The inlet of our cryopump is covered by cold louver rings. Please design the innermost one; we need 300 a year. It freezes water vapour at 80 to 100 K and hides the colder array above it from anything that comes straight up the pump's axis.

Four radial spokes, 3 mm thick and 90° apart, carry it and take its heat away. Their level top edges are the datum and begin 3 mm from the axis. On each spoke a seat leaves the datum 15 mm from the axis and rises outward at 45°, to a height of 12 mm. The next ring starts on the same level, with its inner edge 35.5 mm from the axis. The array's lowest parts are 64 mm above the datum.

A room-temperature chamber below, at 35 °C at most, radiates up to 511 W/m². The ring works in high vacuum, free of oil, and is warmed to 70 °C at times.

The ring has to block the view up the axis and pass its heat to four narrow spokes, so I make it of OFHC copper. At 300 a year a press tool doesn't pay; soft 0.8 mm sheet can be spun on a simple mandrel. Nickel plating keeps it bright, to reflect heat.

No ring lies inside this one, so its centre is closed. A flat 28 mm across rests on the spokes' top edges, and a 45° cone lies on their sloping seats. That gives solder two faces on every spoke.

The cone is 32 mm long on the slant. Its rim is 76.4 mm across, or 38.2 mm from the axis, and so overlaps the next ring's inner edge by 2.7 mm. At most it receives π × 0.038² m² × 511 W/m² = 2.3 W.

The inside bend is 1.6 mm, twice the sheet's thickness. The rim's edges are broken by 0.2 mm for the hands that fit it.

The part in CadQuery (millimetres):

```python
"""Louver ring A."""

import math

import cadquery as cq

SHEET_EDGE = 0.2
LOUVER_EYE = 14
LOUVER_PITCH = 22
LOUVER_LIP = 0.5
LOUVER_BEND = 1.6
LOUVER_SLANT = 32
LOUVER_T = 0.8
LOUVER_ANGLES = (45, 52, 59, 66, 73)  # steeper outward: they let gas by, and hide the array from the inlet
BLADES = [(LOUVER_EYE + n * LOUVER_PITCH, angle) for n, angle in enumerate(LOUVER_ANGLES)]
LOUVERS = [(2 * (r - LOUVER_LIP) if r > LOUVER_EYE else 0, r, LOUVER_BEND, angle, LOUVER_SLANT, LOUVER_T) for r, angle in BLADES]


def make_dish(hole, flat, bend, angle, slant, t, edge):
    def at(radius, turn, along=0):
        """Point on the bend at this radius and turn, then along its tangent."""
        a = math.radians(turn)
        return (
            flat + radius * math.sin(a) + along * math.cos(a),
            bend + t - radius * math.cos(a) + along * math.sin(a),
        )

    outer = bend + t
    rim = edge if hole / 2 > edge else 0

    half = (
        cq.Workplane("XZ")
        .moveTo(hole / 2 + rim, 0)
        .lineTo(flat, 0)
        .threePointArc(at(outer, angle / 2), at(outer, angle))
        .lineTo(*at(outer, angle, slant - edge))
        .lineTo(*at(outer - edge, angle, slant))
        .lineTo(*at(bend + edge, angle, slant))
        .lineTo(*at(bend, angle, slant - edge))
        .lineTo(*at(bend, angle))
        .threePointArc(at(bend, angle / 2), (flat, t))
        .lineTo(hole / 2 + rim, t)
    )
    if rim:
        half = half.lineTo(hole / 2, t - rim).lineTo(hole / 2, rim)
    return half.close().revolve(360, (0, 0, 0), (0, 1, 0))


n = 0

result = make_dish(*LOUVERS[n], SHEET_EDGE)
```
